Two gears turn at different speeds on one fixed pin in a micro servo. This pinion belongs to the lower one, and the upper gear runs on its end. Heights start at the thrust pad below.

- Pin: Ø1, hardened.
- The wheel that drives the pinion has a Ø2.5 brass bore, from 0.05 to 0.95, and passes 6.6 N mm at stall.
- Driven wheel: 24 teeth, module 0.3, 20°, shifted −0.5, at 4.8 mm; teeth from 1.3 to 2.2, moving 0.05 down or 0.15 up. Ratio 24 : 8.
- The upper gear starts at 2.8.
- A third wheel, tip radius 3.5, turns on an axis 4.54 mm away. Its underside can sink to 3.0, and it must never touch this pinion, which can itself rise 0.2 mm.
- Life is that of the servo, in grease; 20,000 are needed each year.

The awkward neighbour is the third wheel. Eight teeth shifted outward by half a module reach a radius of 1.6, and 1.6 + 3.5 is more than 4.54, so the teeth run under that wheel's rim. Carried to the full 2.7 mm length, they would come within 0.05 mm of it. The last 0.3 mm is therefore a plain Ø1.9 nose. Seen from above it lies clear of the rim, and its end, which carries the upper gear, stops 0.05 mm short of the wheel's underside at worst, while the teeth stay 0.35 mm below the wheel.

The lowest 0.9 mm is a stub, cut down to Ø2.52. The tooth gaps run on through it, and the ribs they leave grip the brass bore with 0.02 mm of press.

The material is 16MnCr5, turned, reamed, hobbed, case-hardened and ground, because these few teeth meet the driven wheel three times as often as its own teeth mesh. The bore is Ø1.02 for the pin.

The part in build123d (millimetres):

```python
"""Pinion of the lower gear. Its lower end is z = 0, which lies 0.05 above the thrust pad. It ends in a plain nose, so that its teeth stay below the third wheel's wherever the two gears float."""

import math
from typing import NamedTuple
from build123d import *

UP = (Align.CENTER, Align.CENTER, Align.MIN)
MODULE, PRESSURE_ANGLE = 0.3, 20


class Teeth(NamedTuple):
    """Involute spur teeth. Shift and topping are in modules; topping keeps a land on a small pinion's tips."""

    count: int
    shift: float
    topping: float = 0
    backlash: float = 0.01  # taken off each tooth

    @property
    def pitch_r(self):
        return MODULE * self.count / 2

    @property
    def tip_r(self):
        return self.pitch_r + MODULE * (1 + self.shift - self.topping)

    @property
    def root_r(self):
        return self.pitch_r + MODULE * (self.shift - 1.25)


PINION = Teeth(8, 0.5, 0.15)


def involute(angle):
    return math.tan(angle) - angle


PIN_D = 1
BORE_PLAY = 0.02  # of the gear on its pin
PRESS = 0.02
STUB_D = 2.5
STUB_L = 0.9
FAST_PINION_L = 2.7
NOSE_D, NOSE_L = 1.9, 0.3  # the plain end, on which the upper gear runs
EDGE_BREAK = 0.1


def tooth_outline(teeth):
    """The outline of a gear, with a tooth on +X."""
    angle = math.radians(PRESSURE_ANGLE)
    base_r = teeth.pitch_r * math.cos(angle)
    thickness = MODULE * (math.pi / 2 + 2 * teeth.shift * math.tan(angle)) - teeth.backlash

    def half(r):
        return thickness / (2 * teeth.pitch_r) + involute(angle) - involute(math.acos(min(base_r / r, 1)))

    def at(r, turn):
        return r * math.cos(turn), r * math.sin(turn)

    step, foot = 2 * math.pi / teeth.count, half(base_r)
    radii = [base_r + (teeth.tip_r - base_r) * share for share in (0, 0.1, 0.3, 0.6, 1)]
    with BuildSketch(mode=Mode.PRIVATE) as outline:
        with BuildLine():
            for middle in (k * step for k in range(teeth.count)):
                for side in (-1, 1):
                    Spline(*(at(r, middle + side * half(r)) for r in radii))
                ThreePointArc(*(at(teeth.tip_r, middle + k * half(teeth.tip_r)) for k in (-1, 0, 1)))
                # The rounded root, from this tooth's base circle to the next one's
                heel = teeth.root_r - (base_r - teeth.root_r) / 3
                Bezier(at(base_r, middle + foot), at(heel, middle + foot), at(heel, middle + step - foot), at(base_r, middle + step - foot))
        make_face()
    return outline.sketch


length = FAST_PINION_L
stub_l = STUB_L
pin_d = PIN_D
nose_l = NOSE_L

stub_r = (STUB_D + PRESS) / 2
with BuildPart() as gear:
    with BuildSketch():
        add(tooth_outline(PINION))
    extrude(amount=length - nose_l)
    if nose_l:
        Cylinder(NOSE_D / 2, length, align=UP)
    with BuildSketch(Plane.XZ):
        Polygon((stub_r - EDGE_BREAK, 0), (PINION.tip_r + 1, 0), (PINION.tip_r + 1, stub_l), (stub_r, stub_l), (stub_r, EDGE_BREAK), align=None)
    revolve(axis=Axis.Z, mode=Mode.SUBTRACT)
    Hole((pin_d + BORE_PLAY) / 2)

result = gear.part
```
